Please design the outer part of a toy figure's arm, which a child turns all the way round at the shoulder. One shape has to serve left and right.

Measure from the shoulder axis, with heights outward from the body's skin. A separate cover closes the arm's inner side and carries the shoulder pivot. This cover is a plate 1.4 mm thick whose inner face is 0.3 mm off the body. It reaches from 4.25 mm above the axis to 19.65 mm below. It is about 12.4 mm wide at the hand and narrows to a rounded end at the shoulder. A stud 1.6 mm across and 1.7 mm long stands on it, 15.5 mm below the axis. A hub and rib rise 1.5 mm from it into the arm. The hub is 5.1 mm across and stands on the axis; the rib is 1.3 mm thick and runs from the hub to 13.3 mm below the axis.

A child may push the hand outward with 20 N, 20 mm from the axis, and all of that passes into the cover. Edges must be kind to fingers. 600,000 a year.

Pushing on the hand tries to peel arm and cover apart with 400 N·mm. A closed box resists that far better than an open dish, so the cover sinks into the arm and is cemented on a ledge 0.6 mm wide that runs all round. A boss with a 1.64 mm hole takes the cover's stud, which locates the cover and adds a bonded point near the hand.

The arm is a paddle 26.6 mm long and about 15.1 mm wide at the hand. It thickens from 4.0 mm at the shoulder to 5.7 mm at the hand. The inside is hollow behind a 1.1 mm outer wall, with room for the cover's hub and rib.

ABS is tough and cements well to an ABS cover, and it is injection moulded. The outer edge is rounded at 2.7 mm and the inner rim at 0.9 mm. The shape is symmetrical about its length, so one mould makes both arms.

The model, in build123d:

```python
"""Arm. Its cover is cemented on a ledge all round, so that the two make a closed box."""

import math
from build123d import *

DRAFT = 0.6
LEAD_IN = 0.3
ARM_UP, ARM_DOWN, ARM_TOP_W, HAND_W = 5.6, 21, 7.4, 15.4
ARM_GAP, ARM_TOP_Z, HAND_Z, ARM_RIM, ARM_WALL = 0.3, 4.3, 6, 1.3, 1.1
COVER_T = 1.4
COVER_LEDGE = 0.6
ARM_PEG_D = 1.6
ARM_PEG_Y = -15.5
SEAT_PLAY = 0.04


def rise(length, angle=DRAFT):
    return length * math.tan(math.radians(angle))


def rod(start, way, length, d, draft=0):
    """A round of diameter d at its start, which grows by the draft along its way."""
    plane = Plane(start, z_dir=way)
    if draft:
        return Solid.make_cone(d / 2, d / 2 + rise(length, draft), length, plane)
    return Solid.make_cylinder(d / 2, length, plane)


def bore(mouth, way, depth, d):
    """A hole with a lead-in at its mouth."""
    return rod(mouth, way, depth, d) + rod(mouth, way, LEAD_IN, d + 2 * LEAD_IN, -45)


def arm_outline(inset=0):
    top, low, w0, w1 = ARM_UP - inset, inset - ARM_DOWN, ARM_TOP_W / 2 - inset, HAND_W / 2 - inset
    with BuildSketch() as outline:
        with BuildLine():
            Line((-w1, low), (w1, low))
            RadiusArc((w0, top), (w1, low), 100)
            Line((w0, top), (-w0, top))
            RadiusArc((-w1, low), (-w0, top), 100)
        make_face()
        fillet(outline.vertices().group_by(Axis.Y)[-1], 4 - inset)
        fillet(outline.vertices().group_by(Axis.Y)[0], 4 - inset)
    return outline.sketch


def arm_body(inset):
    """The paddle, thicker toward the hand, with its outer edge rounded."""
    back = Plane((0, ARM_UP, ARM_TOP_Z - inset), z_dir=(0, HAND_Z - ARM_TOP_Z, ARM_UP + ARM_DOWN))
    with BuildPart() as paddle:
        extrude(arm_outline(ARM_RIM + COVER_LEDGE if inset else 0).moved(Pos(0, 0, ARM_GAP)), HAND_Z + 1, dir=(0, 0, 1))
        split(bisect_by=back, keep=Keep.BOTTOM)
        fillet(paddle.faces().sort_by(Axis.Z)[-1].edges(), 1.3 if inset else 2.7)
    return paddle.part


with BuildPart() as arm:
    add(arm_body(0))
    fillet(arm.faces().sort_by(Axis.Z)[0].edges(), 0.9)
    add(arm_body(ARM_WALL) - rod((0, ARM_PEG_Y, ARM_GAP + COVER_T), (0, 0, 1), 5, 3.4, DRAFT), mode=Mode.SUBTRACT)
    extrude(arm_outline(ARM_RIM).moved(Pos(0, 0, ARM_GAP)), COVER_T, dir=(0, 0, 1), mode=Mode.SUBTRACT)
    add(bore((0, ARM_PEG_Y, ARM_GAP + COVER_T), (0, 0, 1), 2, ARM_PEG_D + SEAT_PLAY), mode=Mode.SUBTRACT)

result = arm.part
```
